We need the piece that joins a drone's landing leg to the arm above it. The arm is a level 30 mm tube. Take as datum the point on its axis above an M3 cap screw whose head, 5.5 mm wide and 3 mm high, stands out of the tube's underside. That head is to place your part along the arm.

M4 screws go up into the arm 44.5 mm either side of the datum. The leg's strut is an upright 20 mm tube with a 1.5 mm wall, its axis 7 mm outboard of the datum and its top end 20 mm below the arm's axis. An M4 bolt crosses it 42 mm below the arm's axis, square to the arm. A hard landing pushes up the strut with 590 N. The leg must come off with hand tools. 100 a year, used outdoors.

Saddle, socket and cross bolt lie in different directions, so the bracket is milled from solid 6061-T6.

A 15 mm radius saddle lies against the tube along all 104 mm. Landing presses it against the arm, so the two M4 screws only hold the leg on. A pocket 6 mm wide along the arm takes the cap screw's head with 0.25 mm at each side.

The socket is bored 20.2 mm, from 20 to 58 mm below the arm's axis, with a 0.5 mm lead-in. The strut stands on its bottom, where 590 N on the tube's end is only about 7 MPa for a 1.5 mm wall. The cross bolt, in a 4.2 mm hole, is left to keep the strut in.

The body is 24 mm wide, which leaves 1.9 mm beside the socket. The boss is 32 mm long, which leaves 5.9 mm at its ends. Radii of 7 mm blend it into the wings.

The part in CadQuery (millimetres):

```python
"""Upright bracket."""

import cadquery as cq

CLEAR = {3: 3.4, 4: 4.5}  # clearance holes for M3 and M4
ARM_D = 30
SKID_X = 328
BRACKET_R, BRACKET_L, BRACKET_W, BRACKET_TOP, WING_Z, WING_ROOT, WING_SCREW = 321, 104, 24, 10, 19.5, 34, 44.5
SOCKET_D, SOCKET_FROM, SOCKET_TO, SOCKET_BOSS, SOCKET_BOLT, BRACKET_BLEND = 20.2, 20, 58, 32, 42, 7
BOLT_HOLE = 4.2
KEEPER_SEAT, KEEPER_DEPTH = (9, 6), 3.3  # the head of the M3 cap screw under the arm places the bracket along it

socket_x = SKID_X - BRACKET_R  # where the strut's axis meets the arm's

bracket = (
    cq.Workplane("XZ")
    .polyline([
        (-BRACKET_L / 2, -BRACKET_TOP), (-BRACKET_L / 2, -WING_Z), (-WING_ROOT, -WING_Z),
        (socket_x - SOCKET_BOSS / 2, -SOCKET_TO), (socket_x + SOCKET_BOSS / 2, -SOCKET_TO),
        (WING_ROOT, -WING_Z), (BRACKET_L / 2, -WING_Z), (BRACKET_L / 2, -BRACKET_TOP),
    ])
    .close()
    .extrude(BRACKET_W / 2, both=True)
)
bracket = (
    bracket.edges("|Y")
    .filter(lambda e: abs(abs(e.Center().x) - WING_ROOT) < 0.01)
    .fillet(BRACKET_BLEND)
)
bracket = (
    bracket.edges("|Y")
    .filter(lambda e: e.Center().z < -SOCKET_BOLT
            or (abs(e.Center().x) > WING_SCREW and e.Center().z < -BRACKET_TOP - 1))
    .fillet(2)
)

arm = cq.Workplane("YZ").circle(ARM_D / 2).extrude(BRACKET_L, both=True)
wing_holes = cq.Workplane("XY").rarray(2 * WING_SCREW, 1, 2, 1).circle(CLEAR[4] / 2).extrude(-WING_Z)
keeper = cq.Workplane("XY").slot2D(*KEEPER_SEAT, angle=90).extrude(-ARM_D / 2 - KEEPER_DEPTH)
socket = (
    cq.Workplane("XY", origin=(socket_x, 0, -SOCKET_FROM))
    .circle(SOCKET_D / 2)
    .extrude(-SOCKET_TO)
)
lead_in = cq.Workplane(
    obj=cq.Solid.makeCone(SOCKET_D / 2 + 0.5, SOCKET_D / 2, 0.5, pnt=cq.Vector(socket_x, 0, -SOCKET_TO))
)
bolt = (
    cq.Workplane("XZ", origin=(socket_x, 0, -SOCKET_BOLT))
    .circle(BOLT_HOLE / 2)
    .extrude(BRACKET_W, both=True)
)

result = bracket.cut(arm).cut(wing_holes).cut(keeper).cut(socket).cut(lead_in).cut(bolt)
```
